Every finger of a robot hand is a unit that is built on the bench, then screwed to the palm. This part is its base. The hinge axis is the origin; x runs to the fingertip and y toward the palm.

- Finger root: 12 mm wide, swings 85° toward the palm on a 2 mm pin, 18 mm long.
- A 2 mm thick link turns on a second 2 mm pin at x = −4.35, y = 4.83, inside the root's width.
- Actuator: 10 × 10 × 40 mm, front at x = −13, axis at y = −6.2. M2 threads in its palm side at x = −34 and −46. It pushes with up to 210 N.
- Palm plate: its face is at y = 2 and ends between x = −19 and −13. M2 screws come through it at the actuator's threads.
- The next finger's hinge is 20.5 mm away.
- 480 a year, indoors.

The actuator pushes at the finger and away from its own mount, so one piece should hold both hinge and actuator. Then the 210 N closes inside the finger unit, and the palm plate feels only what the finger touches.

The front is a fork, 19 mm wide to fit the finger spacing. Its 12.4 mm slot leaves 0.2 mm on each side of the root and two lugs of 3.3 mm. The 18 mm hinge pin lies in each over (18 − 12.4) / 2 = 2.8 mm. With the link's push added, it bears about 300 N and presses on them with 300 / (2 × 2.8 × 2) = 27 MPa, which suits 6061-T6. Both pin holes are reamed to 2 mm through both lugs at once, and the pins' knurled ends hold in them.

Behind the fork runs a tail 10 mm wide and 3.2 mm thick. It just fills the gap between actuator and palm plate. Its two 2.4 mm holes let the same M2 screws clamp plate, knuckle and actuator together.

I mill outline and pin holes from one side, the tail from the other, and the fork last.

The part in build123d (millimetres):

```python
"""Knuckle."""

import math
from types import SimpleNamespace
from build123d import *

NYLON_PRESS = 0.02
CLEARANCE = {2: 2.4, 2.5: 2.9, 3: 3.4, 4: 4.5}
FRAME_Y = (4, 7)
KNUCKLE_Y = 2
KNUCKLE_W = 19
KNUCKLE_TAIL = -50
ROOT_W = 12
PLAY = 0.4
PIN = 2
ANCHOR = (6.5, 132)
ACTUATOR = (40, 10)
ACTUATOR_FRONT = -13
ACTUATOR_Y = -6.2
ACTUATOR_SCREWS = (-21, -33)
KNUCKLE_BACK, KNUCKLE_SLOT, KNUCKLE_LUG, RUNNING = -11.3, -9.2, (5, -5, 8), 0.05  # lug: front, from and to in y


def polar(radius, angle):
    return radius * math.cos(math.radians(angle)), radius * math.sin(math.radians(angle))


def outline(corners, plane=Plane.XY):
    """A sketch through corners (u, v) or (u, v, radius)."""
    spots, edges, ends = [Vector(*c[:2]) for c in corners], [], []
    for k, (corner, p) in enumerate(zip(corners, spots)):
        if len(corner) < 3 or not corner[2]:
            ends.append((p, p))
            continue
        a, b = (spots[k - 1] - p).normalized(), (spots[(k + 1) % len(spots)] - p).normalized()
        half, r = math.acos(a.dot(b)) / 2, corner[2]
        ends.append((p + a * (r / math.tan(half)), p + b * (r / math.tan(half))))
        edges.append(Edge.make_three_point_arc(ends[-1][0], p + (a + b).normalized() * (r / math.sin(half) - r), ends[-1][1]))
    edges += [Edge.make_line(a[1], b[0]) for a, b in zip(ends, ends[1:] + ends[:1]) if (a[1] - b[0]).length > 1e-6]
    return facing(Wire.combine(edges)[0], plane)


def facing(wire, plane):
    face = Face(wire)
    return plane * (face if face.normal_at().Z > 0 else -face)


def half_section(corners):
    """Half a turned section, to revolve about Z: corners (radius, z) or (radius, z, chamfer)."""
    spots, out = [Vector(*c[:2]) for c in corners], []
    for k, (corner, p) in enumerate(zip(corners, spots)):
        out += [p + (q - p).normalized() * corner[2] for q in (spots[k - 1], spots[(k + 1) % len(spots)])] if len(corner) > 2 else [p]
    return outline([(p.X, p.Y) for p in out], Plane.XZ)


def oblong(u0, u1, v0, v1, radius=0, plane=Plane.XY):
    return outline([(u0, v0, radius), (u1, v0, radius), (u1, v1, radius), (u0, v1, radius)], plane)


def toward(at, way, x_dir=None):
    return Plane(origin=Vector(at), z_dir=Vector(way), **({"x_dir": Vector(x_dir)} if x_dir else {})).location


def plain(d, depth, **more):
    return SimpleNamespace(**{"d": d, "depth": depth, "pitch": 0, "blind": False, "reamed": False, "sunk": 0, "bore": 0, "bore_depth": 0, **more})


def reamed(d, depth, blind=False):
    return plain(d, depth, reamed=True, blind=blind)


def clear(d, depth):
    return plain(CLEARANCE[d], depth)


def drilled_depth(hole):
    """How far the drill's full diameter goes."""
    return hole.depth + (round(1.7 * hole.pitch, 1) + 0.7 * hole.reamed if hole.blind else 0)


def drill(places, hole):
    r, core, deep = hole.d / 2, (hole.d - hole.pitch - 0.2 * hole.reamed) / 2, drilled_depth(hole)
    mouth = [(hole.sunk / 2, 0.5), (hole.sunk / 2, 0), (r, r - hole.sunk / 2)] if hole.sunk else [(hole.bore / 2, 0.5), (hole.bore / 2, -hole.bore_depth), (r, -hole.bore_depth)] if hole.bore else [(r, 0.5)]
    end = [(r, -hole.depth), *([(core, -hole.depth), (core, -deep)] if deep > hole.depth else []), (0, -deep - 0.36 * core)] if hole.blind else [(r, -hole.depth), (0, -hole.depth)]
    cutter = Solid.revolve(half_section([(0, 0.5), *mouth, *end]), 360, Axis.Z)
    add([place * cutter for place in places], mode=Mode.SUBTRACT)


def across(sketch, width, mode=Mode.ADD):
    extrude(sketch, width / 2, both=True, mode=mode)


def pin_holes(centres, width, tight, press=NYLON_PRESS, d=PIN):
    drill([Pos(x, y, width / 2) for x, y in centres], reamed(d - press if tight else d + RUNNING, width))


def actuator_screw_places(y):
    return [toward((ACTUATOR_FRONT + x, y, 0), (0, 1, 0)) for x in ACTUATOR_SCREWS]


(front, back, palm), bed, under = KNUCKLE_LUG, ACTUATOR_Y + ACTUATOR[1] / 2, FRAME_Y[0] - KNUCKLE_Y
slot, tail = (ROOT_W + PLAY) / 2, ACTUATOR[1] / 2
with BuildPart() as knuckle:
    across(outline([(KNUCKLE_BACK, back), (front, back, 4), (front, palm, 4), (KNUCKLE_BACK, palm)]), KNUCKLE_W)
    across(outline([(KNUCKLE_TAIL, bed), (KNUCKLE_SLOT, bed), (KNUCKLE_SLOT, palm), (KNUCKLE_BACK, palm), (KNUCKLE_BACK, under, 2.1), (KNUCKLE_TAIL, under)]), 2 * tail)
    extrude(oblong(KNUCKLE_SLOT, 20, -slot, slot, 2.1, Plane.XZ), 20, both=True, mode=Mode.SUBTRACT)
    across(oblong(-20, 20, -20, bed), 2 * slot, Mode.SUBTRACT)
    drill(actuator_screw_places(under), clear(2, under - bed))
    pin_holes([(0, 0), polar(*ANCHOR)], KNUCKLE_W, tight=True, press=0)

result = knuckle.part
```
